We need the middle plate of a diaphragm air pump for a hand-held pipette controller. It forms the pumping chamber on one face and half of the valves on the other. Origin: centre of the diaphragm's face; z towards the pump head, in mm.

- Diaphragm: 18 across, its rim clamped outside a 16 circle at z = 0. An 8 mm clamp plate on it rises to z = 2.3 and rocks 4° each way.
- Flap sheet: silicone, 0.8 thick, 18 across, with a 3 wide tab towards +y. Two flaps, 3.2 wide and 5.2 long, hang from y = 4 towards -y at x = ±3.5. The one at +3.5 (inlet) opens towards the chamber; the other (outlet) must shut against this plate.
- Pump head: flat, at z = 5.2, with a 0.1 sealing bead.
- Screws: 2.2, at (±8, ±8), passing through to the frame.

The housing leaves 21.2 square. Pressure is up to 0.3 bar, at 2,800 strokes a minute. 30,000 a year.

Both faces of this plate have to seal, and ABS injection moulding forms the chamber, valve seat and holes in one shot.

The chamber is 16 mm across and 2.7 mm deep. The clamp plate, rocking included, comes within about 0.35 mm of its roof. Any deeper would only add air that is squeezed and never pumped out.

On the other face the flap sheet lies in a recess 0.8 mm deep, so the head lands on the plate and the screws can't crush the rubber. A 0.1 mm bead here and the head's own squeeze it by 0.2 mm round the flaps. The bead keeps 1.1 mm from the flaps' roots, so it doesn't cock them open.

The outlet flap rests on a seat that stands 0.1 mm proud and leans 2.4°, as the bent flap does, so it is shut at rest. The inlet flap opens into a pocket 0.7 mm deep. The pocket's 1.5 mm hole is near the flap's root, where the open flap can't cover it.

The part in CadQuery (millimetres):

```python
"""Chamber plate."""

import cadquery as cq

PLATE = 21
CHAMBER_D = 16
RUBBER_D = 18
CHAMBER_T = 5.2
PUMP_SCREWS = [(x, y) for x in (-8, 8) for y in (-8, 8)]
FLAP_T = 0.8
FLAP_X = 3.5
FLAP_SEAT = 0.4
FLAP_HINGE = 4
FLAP_POCKET = (4.8, 6)
FLAP_BED, POCKET_DEEP, FLAP_BEAD = CHAMBER_T - FLAP_T, 0.7, 0.1
SEAT_RISE, SEAT_SLOPE = 0.1, 2.4  # a seat bends its flap so far, and leans as the flap then does
PUMP_PORTS = [(FLAP_X, FLAP_SEAT), (-FLAP_X, FLAP_HINGE - 1.2)]  # the pump head's inlet and outlet; this plate's holes lie at -x


def rounded_block(wide, long, high, radius):
    return (
        cq.Workplane("XY")
        .box(wide, long, high, centered=(True, True, False))
        .edges("|Z")
        .fillet(radius)
    )


def plate_outline():
    return cq.Sketch().rect(PLATE, PLATE).vertices().fillet(1).reset()


def flap_sheet(grow, thick):
    key_end = PLATE / 2 - 0.1 + grow
    key = cq.Workplane("XY").center(0, key_end / 2).rect(3 + 2 * grow, key_end).extrude(thick)
    return cq.Workplane("XY").circle(RUBBER_D / 2 + grow).extrude(thick).union(key)


def pump_plate(thick, face):
    """A plate whose face bears on the flap sheet: the pocket that one flap opens into, the other flap's seat, and a bead that seals round both.
    The beads of the two plates lie opposite, clear of the flaps' roots, so that they don't cock the flaps."""
    (wide, long), middle = FLAP_POCKET, FLAP_HINGE - FLAP_POCKET[1] / 2

    plate = cq.Workplane("XY").placeSketch(plate_outline()).extrude(thick, taper=0.6)
    for x, y in PUMP_SCREWS:
        plate = plate.cut(cq.Workplane(obj=cq.Solid.makeCone(1.18, 1.24, thick, cq.Vector(x, y, 0))))
    plate = plate.cut(flap_sheet(0.15, 1).translate((0, 0, face)))

    pocket = rounded_block(wide, long, POCKET_DEEP, 0.8)
    plate = plate.cut(pocket.translate((FLAP_X, middle, face - POCKET_DEEP)))

    bead = rounded_block(2 * FLAP_X + wide + 2.2, long + 3.2, FLAP_BEAD, 2)
    window = rounded_block(wide + 0.2, long + 1.2, FLAP_BEAD, 0.9)
    for x in (-FLAP_X, FLAP_X):
        bead = bead.cut(window.translate((x, 0, 0)))
    plate = plate.union(bead.translate((0, middle + 0.5, face)))

    seat = (
        cq.Workplane(obj=cq.Solid.makeCone(1.4, 1.25, 0.5, cq.Vector(0, 0, -0.5)))
        .rotate((0, 0, 0), (1, 0, 0), -SEAT_SLOPE)
        .translate((-FLAP_X, FLAP_SEAT, face + SEAT_RISE))
    )
    return plate.union(seat)


chamber = cq.Workplane(obj=cq.Solid.makeCone(CHAMBER_D / 2, CHAMBER_D / 2 - 0.3, 2.7))
ports = (
    cq.Workplane("XY")
    .pushPoints([(-x, y) for x, y in PUMP_PORTS])
    .circle(0.75)
    .extrude(CHAMBER_T)
)

result = pump_plate(CHAMBER_T, FLAP_BED).cut(chamber).cut(ports)
```
